This bracket holds a pool robot's vertical thruster under a level 75 mm tube with a 3 mm wall. Heights are from the tube's axis. The thruster is a plastic vial, 29 mm in diameter and 53 long, standing plumb with its nose 93.5 mm down and a 42 mm propeller below that. Its cap, 33.8 mm over the lugs, ends 38.5 mm down. In a dive the jet runs upward past the bracket and the tube, and as little of it as possible may be lost.

A separate jaw, 56 mm long, closes one side of the vial with two 2.9 x 13 mm screws, 56.5 mm down and 21.5 mm either side of the vial's axis along the tube. Two wires leave the vial 51 mm down and enter the tube 21 mm along. A knock of 50 N may hit the nose. We make 100 a year.

The tube would stand square across the jet, so the bracket is a wedge that parts it. Its flanks would meet 72 mm below the tube's axis and aim tangentially at the tube, which puts them 31 degrees from plumb. It is 64 mm long and 52 wide, with a 2 mm radius on the leading edge.

A cone grows out of the wedge round the vial, starting 26 mm behind the nose with a 1.2 mm lip and flaring 12 degrees to clear the cap. This body holds one half of the vial and both ends of the wedge. The other half is left open for the jaw, with 2.3 mm pilot holes for its screws. A 6 mm channel leads the wires up out of the flow.

A foot at each end, 24 mm wide and 4 thick, takes a blind rivet 43 mm from the middle. The hold of the two rivets against the knock is to be tested. At 100 a year this shape is printed in PA12, without a mould.

CAD program (build123d, mm):

```python
"""Bracket. The +x half of the wedge and both of its ends, two feet, and pilot holes for the jaw's screws."""

import math
from build123d import *

PIPE_D = 20
FIT_D = 27
MARK_H = 0.3
PIPE_R, FIT_R = PIPE_D / 2, FIT_D / 2
TOP_WIDTH = 280
BOTTOM_WIDTH = 316
POST_SPAN = 208
SPLAY = math.asin((BOTTOM_WIDTH - TOP_WIDTH) / 2 / POST_SPAN)
BOTTOM_Z = FIT_R + MARK_H
TOP_Z = BOTTOM_Z + POST_SPAN * math.cos(SPLAY)
TUBE_D = 75
TUBE_L = 360
HANGER_Z = TOP_Z - PIPE_D
COPE = 2
TUBE_R = TUBE_D / 2
TUBE_Z = HANGER_Z - PIPE_R + COPE - TUBE_R
WAY_D = 6
WAY_Y = -21
JAW_PILOT = 2.3
RIVET_HOLE = 4.2
CAN_D = 29
CAN_L = 53
LEAD_Z = -42.5
CAP_D = 32
CAP_L = 10
CAP_WALL = 1.2
LUG_H = 0.8
CAN_R = CAN_D / 2
VERTICAL_NOSE_Z = 62
WEDGE_DROP, WEDGE_L, WEDGE_W, WEDGE_EDGE_R = 72, 64, 52, 2  # from the tube's axis to where the flanks would meet; length, width, leading edge
WEDGE_SLOPE = math.tan(math.asin(TUBE_R / WEDGE_DROP))
GRIP_FROM, GRIP_LIP, GRIP_FLARE = 26, 1.2, 12  # the cone round the canister: its lip from the nose, the lip's wall, degrees
JAW_L, JAW_GAP, JAW_PLAY = 56, 1, 0.4  # half of the wedge is a jaw, which two screws draw across the gap onto the canister
JAW_SCREW_Y = 21.5
JAW_SCREW_UP = 37
BRACKET_W, BRACKET_T, BRACKET_END, BRACKET_CORNER, RIVET_Y = 24, 4, 8, 4, 43  # a riveted foot at each end
BRACKET_NOSE_Z = VERTICAL_NOSE_Z - TUBE_Z
WIRE_D = 1
SIDES = ENDS = (-1, 1)
LOW = (Align.CENTER, Align.CENTER, Align.MIN)
HIGH = (Align.CENTER, Align.CENTER, Align.MAX)


def sin(degrees):
    return math.sin(math.radians(degrees))


def cos(degrees):
    return math.cos(math.radians(degrees))


def outline(points, plane=Plane.XZ):
    """A closed outline; on the XZ plane its points are (radius, z)."""
    with BuildSketch(plane) as sketch:
        with BuildLine():
            Polyline(*points, close=True)
        make_face()
    return sketch.sketch


JAW_SCREWS = [(end * JAW_SCREW_Y, BRACKET_NOSE_Z + JAW_SCREW_UP) for end in ENDS]  # y, z


def cutwater():
    """Bracket and jaw as one: the wedge under the tube, with the cone and the room for canister, cap and leads."""
    half, lip = WEDGE_W / 2, BRACKET_NOSE_Z + GRIP_FROM
    shoulder = half / WEDGE_SLOPE - WEDGE_DROP
    flare = (shoulder - lip) * sin(GRIP_FLARE) / cos(GRIP_FLARE)
    with BuildPart() as part:
        with BuildSketch(Plane.XZ) as wedge:
            add(outline([(0, -WEDGE_DROP), (half, shoulder), (half, 0), (-half, 0), (-half, shoulder)], Plane.XY))
            fillet(wedge.vertices().sort_by(Axis.Y)[0], WEDGE_EDGE_R)
        extrude(amount=WEDGE_L / 2, both=True)
        with Locations((0, 0, lip)):
            Cone(CAN_R + GRIP_LIP, CAN_R + GRIP_LIP + flare, shoulder - lip, align=LOW)
        Cylinder(CAN_R, WEDGE_DROP, align=HIGH, mode=Mode.SUBTRACT)
        with Locations((0, 0, BRACKET_NOSE_Z + CAN_L + CAP_WALL - CAP_L - JAW_PLAY)):
            Cylinder(CAP_D / 2 + LUG_H + JAW_PLAY, TUBE_R, align=LOW, mode=Mode.SUBTRACT)
        with Locations((0, WAY_Y - WAY_D / 2, BRACKET_NOSE_Z - LEAD_Z - WIRE_D)):
            Box(WAY_D, -WAY_Y, TUBE_R, align=(Align.CENTER, Align.MIN, Align.MIN), mode=Mode.SUBTRACT)
    return part.part


with BuildPart() as part:
    with BuildSketch(Plane.XY.offset(-TUBE_R - BRACKET_T)):
        RectangleRounded(BRACKET_W, 2 * (RIVET_Y + BRACKET_END), BRACKET_CORNER)
        Rectangle(BRACKET_W, WEDGE_L - BRACKET_T, mode=Mode.SUBTRACT)
        with Locations([(0, end * RIVET_Y) for end in ENDS]):
            Circle(RIVET_HOLE / 2, mode=Mode.SUBTRACT)
    extrude(amount=2 * BRACKET_T)
    add(cutwater())
    Cylinder(TUBE_R, TUBE_L, rotation=(90, 0, 0), mode=Mode.SUBTRACT)
    with Locations((JAW_GAP / 2, 0, 0)):
        Box(WEDGE_W, JAW_L + 2 * JAW_PLAY, WEDGE_DROP, align=(Align.MAX, Align.CENTER, Align.MAX), mode=Mode.SUBTRACT)
    with Locations([Location((0, y, z), (0, -90, 0)) for y, z in JAW_SCREWS]):
        Hole(JAW_PILOT / 2)

result = part.part
```
